The wire spool of a welding robot stands above and beside its turret. This part joins the spool's hub to the turret.

Datum: middle of the turret's mounting pad, which is vertical; x along the pad, z up, in mm.

- Pad: about 80 × 70, with four M8 threads at x ±22, z ±19.
- Hub axis: square to the pad, at x 0, z 272. The hub and its guard are held by four M6 screws on a 76 circle, at 45° to the vertical. The screws enter from the spool's side and reach 8 beyond the guard's back.
- Load: full spool, hub and guard, 17 kg together, centred 66 in front of the guard's back. Allow 1 g sideways, along the hub axis, when the turret stops hard.
- Hands pass the edges at every spool change.
- Needed: 800 a year.

Pad and hub face are parallel, so one flat plate joins them and no bend or weld can pull the spool out of line. I make it 8 mm thick in mild steel S235. That gives the M6 hub screws eight turns of thread in the plate itself.

The sideways stop bends it most at the upper row of pad holes, 272 − 19 = 253 mm below the hub. The moment is 17 × 9.81 × (0.253 + 0.070) = 54 N m. The plate is 80 mm wide there, less two 9 mm holes, so the stress is 54,000 / (62 × 8² / 6) = 82 MPa against a yield of 235.

The outline runs by straight tangents from a 76 mm foot to a disc of 52 mm radius, which covers the hub's screw circle. It is laser cut and tapped, its outer edges are broken by 0.3 mm for the hands, and it is powder coated.

The model, in CadQuery:

```python
"""Reel bracket, drawn flat: y here is the brief's z, and the middle of the pad lies at x -108, y 239. The spool's side is at z 0, the pad's side at z 8."""

import math
import cadquery as cq

BREAK = 0.3
CLEAR = {3: 3.4, 4: 4.5, 5: 5.5, 6: 6.6, 8: 9, 10: 11, 12: 13.5, 14: 15.5}


def polar(r, degrees, centre):
    return centre[0] + r * math.cos(math.radians(degrees)), centre[1] + r * math.sin(math.radians(degrees))


REEL_PAD_SPOTS = [(-130, 220), (-130, 258), (-86, 220), (-86, 258)]
REEL = (-108, 511)
REEL_PLATE_T = 8
REEL_OUTLINE = [(-134, 218, 12), (-82, 218, 12), (*REEL, 52)]


def tangents(circles):
    """For circles (a, b, r) in counter-clockwise order: where the outline joins, passes and leaves each."""
    normals = [
        math.degrees(math.atan2(q[1] - p[1], q[0] - p[0]) - math.acos((p[2] - q[2]) / math.dist(p[:2], q[:2])))
        for p, q in zip(circles, circles[1:] + circles[:1])
    ]
    sweeps = [(n - m) % 360 for m, n in zip(normals[-1:] + normals, normals)]
    return [[polar(c[2], n - s * f, c) for f in (1, 0.5, 0)] for c, n, s in zip(circles, normals, sweeps)]


def contour(circles):
    """The outline of arcs of those circles and their common tangents."""
    first, *others = tangents(circles)
    outline = cq.Workplane("XY").moveTo(*first[0]).threePointArc(*first[1:])
    for start, middle, end in others:
        outline = outline.lineTo(*start).threePointArc(middle, end)
    return outline.close()


bracket = contour(REEL_OUTLINE).extrude(REEL_PLATE_T).faces("|Z").edges().chamfer(BREAK)

bracket = (
    bracket.faces(">Z").workplane(origin=(0, 0, 0))
    .pushPoints(REEL_PAD_SPOTS)
    .hole(CLEAR[8])
    .faces(">Z").workplane(origin=(*REEL, 0))
    .polarArray(76 / 2, 45, 360, 4)
    .hole(6)
)

result = bracket
```
